A small spindle turns probes under a glue needle at up to 120 rpm. Two a machine, 600 a year. Solvent wipes reach its upper end.

Datum: z along the axis, upward.

- Bearings, bore 12: one from z = -13.4 to -3.4, one from -35.4 to -27.4, with a loose sleeve between their inner rings. They are clamped from below by an M12 x 1 locknut, 4 high. The upper inner ring is 18.4 outside.
- Drive: a coupling with a bore of 8 grips from z = -49 to -41 with one set screw; 0.55 N m.
- Top: a 1 mm sensor flag from z = 5, then a chuck with a bore of 12 from z = 6. Another part closes that bore at z = 22. The chuck is held by a set screw at z = 13 and changed by hand. The flag must keep its angle to the drive.
- Load: 5 N across the axis at z = 74.

I turn it from 303 stainless, which resists the solvent and cuts freely. It is 70 long.

A collar of 17, from z = -3.4 to 5, is the stop for the upper bearing's inner ring and stays below that ring's 18.4. The 12 mm journal for both bearings is ground in one length. Its lower end has the M12 x 1 thread, which runs 2 under the lower bearing, so the nut always closes on the ring.

The nose is 11.98, so the chuck slides on by hand, and ends at z = 21, 1 short of the part in the chuck's bore. A flat along it takes the chuck's screw and keys the flag. The 8 mm lower end has a flat for the coupling. Both are milled in one clamping, which fixes the flag's angle.

Stresses are small. The side load bends the nose with 5 x 69 = 345 N mm, about 2 MPa, and the torque gives about 6 MPa in the 8 mm end.

CAD program (OpenSCAD, mm):

```openscad
// Spindle.

$fn = 96;

MOTOR_SHAFT = 8;
SHAFT_FLAT = 0.5;
LEAD_IN = 0.5;
SPINDLE_BEARING = [12, 17.1, 17.7, 28, 8];
SPINDLE_FRONT = -3.4;
SPINDLE_COLLAR = 17;
SPINDLE_STEP = -41;
SPINDLE_END = -49;
NOSE_Z = [5, 21];
NOSE_D = 12;
NOSE_FLAT = 5;
SLIP = 0.02;
eps = 0.01;

function both(size) = [-size, size];

// A block between these limits.
module block(x, y, z) {
    translate([x[0], y[0], z[0]])
        cube([x[1] - x[0], y[1] - y[0], z[1] - z[0]]);
}

// A round piece from its (diameter, z) outline, revolved about z.
module revolved(points) {
    rotate_extrude()
        polygon([for (p = points) [p[0] / 2, p[1]]]);
}

// From the coupling's end: M12 x 1 for the locknut, the j5 journal for a 6001 and a 6201 bearing, the collar, the chuck's nose.
function spindle_outline() =
    let (journal = SPINDLE_BEARING[0], nose = NOSE_D - SLIP)
    [
        [MOTOR_SHAFT - 1, SPINDLE_END],
        [MOTOR_SHAFT, SPINDLE_END + LEAD_IN],
        [MOTOR_SHAFT, SPINDLE_STEP],
        [journal - 1.6, SPINDLE_STEP],
        [journal, SPINDLE_STEP + 0.8],
        [journal, SPINDLE_FRONT],
        [SPINDLE_COLLAR, SPINDLE_FRONT],
        [SPINDLE_COLLAR, NOSE_Z[0]],
        [nose, NOSE_Z[0]],
        [nose, NOSE_Z[1] - LEAD_IN],
        [nose - 1, NOSE_Z[1]]
    ];

module spindle() {
    difference() {
        revolved(concat([[0, SPINDLE_END]], spindle_outline(), [[0, NOSE_Z[1]]]));
        block([NOSE_FLAT, NOSE_D], both(NOSE_D), [NOSE_Z[0], NOSE_Z[1] + eps]);
        block([MOTOR_SHAFT / 2 - SHAFT_FLAT, NOSE_D], both(NOSE_D), [SPINDLE_END - eps, SPINDLE_STEP]);
    }
}

spindle();
```
